- Rear wall of the housing round a swinging chain saw on a harvester head.
- Datum: crown of the stem channel; x across, z up, in mm.
- It closes a bent rim that reaches from x = -475 to 310 and up to z = 255.
- Four posts with M12 threads at (-450, 5), (-450, 170), (170, 228) and (285, 8).
- Chain sprocket at (205, 68), 44 radius with chain. The bar's clamp and tension screw lie from there to x = 74.
- The driver must reach all three with the wall in place.
- A 470 stem passes below, centred at z = -240.
- A foot on its rear face, x = -300 to 120 and z = 130 to 240, bears the head when it stands upright: 8 kN.
- Must stop pieces of broken chain. Sawdust, oil, frost.
- 60 a year.

Chain fragments and the standing head both call for a stout plate, so I use 12 mm S355, laser-cut. It stays flat and needs no machining but the tapping of four holes.

Access shapes it. A notch open at the bottom runs from x = 70 to 262 and up to z = 122, and opens the way to sprocket and clamp together. The tension screw lies ahead of the bar and has to be reached from below. Bar and chain should then change without loosening the wall, which a trial by hand must show. The price is that the wall alone has no guard to the rear here: pieces of a chain that breaks at the sprocket could fly out through the notch. So four tapped M10 holes beside it, at (45, 30), (45, 100), (289, 50) and (289, 100), hold a cover of the same 12 mm plate on the rear face, which comes off to change bar or chain. The cover is a piece of its own, and I ask for it with this wall: from x = 27 to 307, and from the wall's lower edge up to z = 126, just under the foot, with its corner cut away round the screw at (285, 8). The saw must not run without it. To the right of the notch a leg 54 mm wide remains, which reaches the post at (285, 8).

The lower edge arches over the stem, up to about z = 9 in the middle. It comes closest left of the middle, where it passes almost 241 mm from the stem's centre and leaves a gap of over 5 mm to a 470 stem. An arch 8 mm lower would pass at 233 mm, which is 2 mm inside that stem. The housing's front wall has that lower arch, and I ask its designer to raise it by the same 8 mm. The other edges stand 4 to 6 mm outside the rim, and the upper corners have 36 mm radii so that branches slide past. Four 13.5 mm holes take M12 screws, with play for posts that are welded in place.

The part in build123d (millimetres):

```python
"""Saw back wall, drawn flat: y is the brief's z, and the rear face lies on z = 0."""

import math
from build123d import *

FRAME = 12
PLATE = 10
CLEAR = {6: 6.6, 8: 9, 10: 11, 12: 13.5, 16: 17.5, 20: 22}
SAW_POSTS = [(-450, 5), (-450, 170), (170, 228), (285, 8)]
COVER_BOLTS = [(45, 30), (45, 100), (289, 50), (289, 100)]  # tapped M10, for the cover over the notch


def face_of(edges):
    face = Face(Wire(edges))
    return face if face.normal_at().Z > 0 else -face


def outline(corners):
    """A polygon whose corners are (x, y) or (x, y, radius)."""
    spots, ends, edges = [Vector(c[0], c[1]) for c in corners], [], []
    for k, (corner, here) in enumerate(zip(corners, spots)):
        if len(corner) < 3:
            ends.append((here, here))
            continue
        back, on = (spots[k - 1] - here).normalized(), (spots[(k + 1) % len(spots)] - here).normalized()
        half = math.radians(back.get_angle(on)) / 2
        reach, sag = corner[2] / math.tan(half), corner[2] / math.sin(half) - corner[2]
        ends.append((here + back * reach, here + on * reach))
        edges.append(Edge.make_three_point_arc(ends[-1][0], here + (back + on).normalized() * sag, ends[-1][1]))
    return face_of(edges + [Edge.make_line(a[1], b[0]) for a, b in zip(ends, ends[1:] + ends[:1])])


def pierced(face, *holes):
    """A sketch of the face less its holes: (x, y, diameter), or a face."""
    with BuildSketch() as sketch:
        add(face)
        for hole in holes:
            if isinstance(hole, tuple):
                with Locations(hole[:2]):
                    Circle(hole[2] / 2, mode=Mode.SUBTRACT)
            else:
                add(hole, mode=Mode.SUBTRACT)
    return sketch.sketch


def band(points, thickness, radius):
    """The section of a folded strip: one face runs through the points, and the metal lies to its left."""
    spots = [Vector(*p) for p in points]
    lefts = [Vector(0, 0, 1).cross(b - a).normalized() for a, b in zip(spots, spots[1:])]
    near, far = [points[0]], [tuple(spots[0] + lefts[0] * thickness)[:2]]
    for here, a, b in zip(spots[1:], lefts, lefts[1:]):
        radii = (radius + thickness, radius) if a.cross(b).Z > 0 else (radius, radius + thickness)
        near.append((here.X, here.Y, radii[0]))
        far.append((*tuple(here + (a + b) * (thickness / (1 + a.dot(b))))[:2], radii[1]))
    return outline(near + [points[-1], tuple(spots[-1] + lefts[-1] * thickness)[:2]] + far[::-1])


def saw_rim_line():
    return [(-465, -30), (-465, 190), (-270, 245), (218, 245), (300, 150), (300, -8)]


def saw_wall(*foot):
    """Round the rim, and from the stem's arch along the given foot."""
    rim = band(saw_rim_line(), PLATE, 3 * PLATE).bounding_box()
    left, right, top = rim.min.X - 6, rim.max.X + 6, rim.max.Y + 6
    return outline([(left, -30, 8), (-112, -22, 40), (0, 11, 40), *foot, (right, -10, 8), (right, 155, 36), (224, top, 36), (-272, top, 36), (left, 200, 36)])


with BuildPart() as part:
    extrude(pierced(saw_wall((70, -8, 8), (70, 122, 25), (262, 122, 25), (262, -10, 8)), *[(*p, CLEAR[12]) for p in SAW_POSTS], *[(*p, 10) for p in COVER_BOLTS]), FRAME)

result = part.part
```
